A black rubber band runs round a vehicle at ankle height. At the front it is a thick contact-sensing edge, which ends part-way round each corner. This part continues the band from there to the side panel.

- The band is 41 mm high everywhere.
- Surface: painted sheet aluminium, smooth. The corner's outside radius is 100 mm.
- Measured along the surface, the sensing edge ends 63 mm before the cover's rear edge. It needs some room to spread when pressed.
- The last 15 mm before the cover's edge are straight.
- The cover comes off for service, so the part may not cross that edge.
- It may stand out by 3 mm at most.
- It meets scuffs from rack legs and dust. 200 a year.

This is a scuff guard on a single curve, so flat material will do: 2 mm EPDM sheet, cut to a strip and bent round the corner by hand as it is stuck on with foam tape. A moulded corner piece would need a tool and do nothing more.

At 2 mm the rubber follows the 100 mm radius easily. On foam tape 0.8 mm thick it stands out by 2.8 mm, which stays under the 3 mm limit; the tape may not be thicker than 1 mm. Its height is the band's 41 mm.

The strip is 53 mm long. That leaves 10 mm to the sensing edge, so the edge can bulge when pressed without leaning on the strip. It ends flush with the cover's rear edge, and cover and strip come off together. About 38 mm of it lie on the curve and 15 on the straight. The smooth paint, and a primer on the rubber, let the tape hold over the whole back, so the strip needs no holes.

The part in FreeCAD (millimetres):

```python
"""Corner strip. It is drawn as if the vehicle's front were its rear, towards +y; the origin is the middle of the vehicle in plan, at half the band's height."""

import math
import FreeCAD as App
import Part
from FreeCAD import Vector

HALF_W, HALF_L, BOW_R, CORNER_R = 348, 450, 1000, 100
SEAM_Y = 300
SEAM_GAP = 0.5
CORNER_X = HALF_W - CORNER_R
BOW_A = math.asin(CORNER_X / (BOW_R - CORNER_R))
CORNER_Y = HALF_L - BOW_R + (BOW_R - CORNER_R) * math.cos(BOW_A)
BOW_S = BOW_R * BOW_A
CORNER_S = BOW_S + CORNER_R * (math.pi / 2 - BOW_A)
END_S = CORNER_S + CORNER_Y - SEAM_Y - SEAM_GAP
BAND_H = 41
STRIP_T = 2
STUB_S = 370


def skin(s, z=0, out=0):
    """The point of the rear end at s, moved out from its face."""
    a = abs(s)
    if a <= BOW_S:
        turn = a / BOW_R
        x, y = BOW_R * math.sin(turn), HALF_L - BOW_R * (1 - math.cos(turn))
    else:
        turn = BOW_A + (min(a, CORNER_S) - BOW_S) / CORNER_R
        x, y = CORNER_X + CORNER_R * math.sin(turn), CORNER_Y + CORNER_R * math.cos(turn) - max(a - CORNER_S, 0)
    nx, ny = math.copysign(math.sin(turn), s), math.cos(turn)
    return Vector(math.copysign(x, s) + out * nx, y + out * ny, z)


def skin_edges(s0, s1, z, out):
    stops = [s0, *(s for s in (-CORNER_S, -BOW_S, BOW_S, CORNER_S) if s0 < s < s1), s1]
    edges = []
    for a, b in zip(stops, stops[1:]):
        p, q, r = [skin(s, z, out) for s in (a, (a + b) / 2, b)]
        straight = abs(a + b) / 2 > CORNER_S
        edges.append(Part.LineSegment(p, r).toShape() if straight else Part.Arc(p, q, r).toShape())
    return edges


def band(s0, s1, inner, outer, z=0):
    """A strip that follows an end from s0 to s1, between two distances from its face."""
    ends = [Part.LineSegment(skin(s, z, inner), skin(s, z, outer)).toShape() for s in (s0, s1)]
    return Part.Face(Part.Wire([*skin_edges(s0, s1, z, inner), ends[1], *reversed(skin_edges(s0, s1, z, outer)), ends[0]]))


s0 = STUB_S
s1 = END_S
t = STRIP_T

strip = band(s0, s1, 0, t, -BAND_H / 2).extrude(Vector(0, 0, BAND_H))

result = strip
Part.show(result)
```
